Each of a drone's four motors needs a fixed core that holds its bearings and stator on the floor of a pod open to sea water, 12,000 a year in all. Heights count from the mounting face: two ball bearings, 2 x 5 x 2.5 mm, carry the shaft, the lower one flush with the face and the upper one ending at 8.9, and the stator, with a 6.2 bore, sits from 4.1 to 8.1, its windings reaching down to 2.9. Three M2 screws come up through the floor on a 9 mm circle and enter by 2.5, a potted joint of three leads 3.3 wide hangs down to 1.25 between radius 4.6 and 6.8, midway between two screws, and the motor pulls up with 1.4 N and reacts up to 21 mN m.

Two bearings on one shaft want seats on one axis to a few hundredths, so I turn the part from aluminium bar, which also draws heat from the stator.

The flange is 13.4 mm across and 2.6 thick. That is full depth for the screws' 2.5 of thread and stays 0.3 under the windings. The torque is light work for them: 21 / (3 x 4.5) = 1.6 N each.

A 6.2 tube carries the stator, which rests on a 7 mm step at 4.1. The bearing seats are 5.03, for bonding, and leave nearly 0.6 of wall. Between them the bore narrows to 4.2, so each bearing has a shoulder to stop on.

A slot 4.4 wide, milled in from the edge to radius 3.7, clears the lead joint. The part is anodised against salt water. Seats and threads stay bare to keep their size, and are sealed at assembly.

CAD program (CadQuery, mm):

```python
"""Motor base, about the rotor's axis, with z up. The mounting face lies at z = -11, so the brief's heights are z + 11."""

import math
import cadquery as cq

POD_FLOOR = -11
BEARING_W = 2.5
BEARING_SEAT_D = 5.03
LEAD_IN = 0.2                               # on the mouths of the bearing seats and the tube's upper rim
BASE_D, BASE_T, TUBE_D, TUBE_TOP, TUBE_BORE, STATOR_SEAT_D = 13.4, 2.6, 6.2, -2.1, 4.2, 7
MOUNT_PCD, MOUNT_ANGLES, BASE_NOTCH = 9, (60, 180, 300), (4.4, 3.7)   # notch for the leads: width, from radius
STATOR_Z = -6.9


def level(z):
    return cq.Workplane("XY", origin=(0, 0, z))


def turned(*corners):
    """A section (radius, z) revolved about z."""
    return cq.Workplane("XZ").polyline(corners).close().revolve(360, (0, 0, 0), (0, 1, 0))


def polar(r, angle):
    return r * math.cos(math.radians(angle)), r * math.sin(math.radians(angle))


top, bore = POD_FLOOR + BASE_T, BEARING_SEAT_D / 2
low, high = POD_FLOOR + BEARING_W, TUBE_TOP - BEARING_W
base = turned((bore + LEAD_IN, POD_FLOOR), (BASE_D / 2, POD_FLOOR), (BASE_D / 2, top), (STATOR_SEAT_D / 2, top), (STATOR_SEAT_D / 2, STATOR_Z), (TUBE_D / 2, STATOR_Z),
              (TUBE_D / 2, TUBE_TOP - LEAD_IN), (TUBE_D / 2 - LEAD_IN, TUBE_TOP), (bore + LEAD_IN, TUBE_TOP), (bore, TUBE_TOP - LEAD_IN), (bore, high),
              (TUBE_BORE / 2, high), (TUBE_BORE / 2, low), (bore, low), (bore, POD_FLOOR + LEAD_IN))
notch = level(POD_FLOOR).center(BASE_NOTCH[1] + 5, 0).slot2D(10, BASE_NOTCH[0]).extrude(BASE_T)
mounts = (
    level(POD_FLOOR)
    .pushPoints([polar(MOUNT_PCD / 2, angle) for angle in MOUNT_ANGLES])
    .circle(1)                                                                 # M2
    .extrude(BASE_T)
)

result = base.cut(notch).cut(mounts)
```
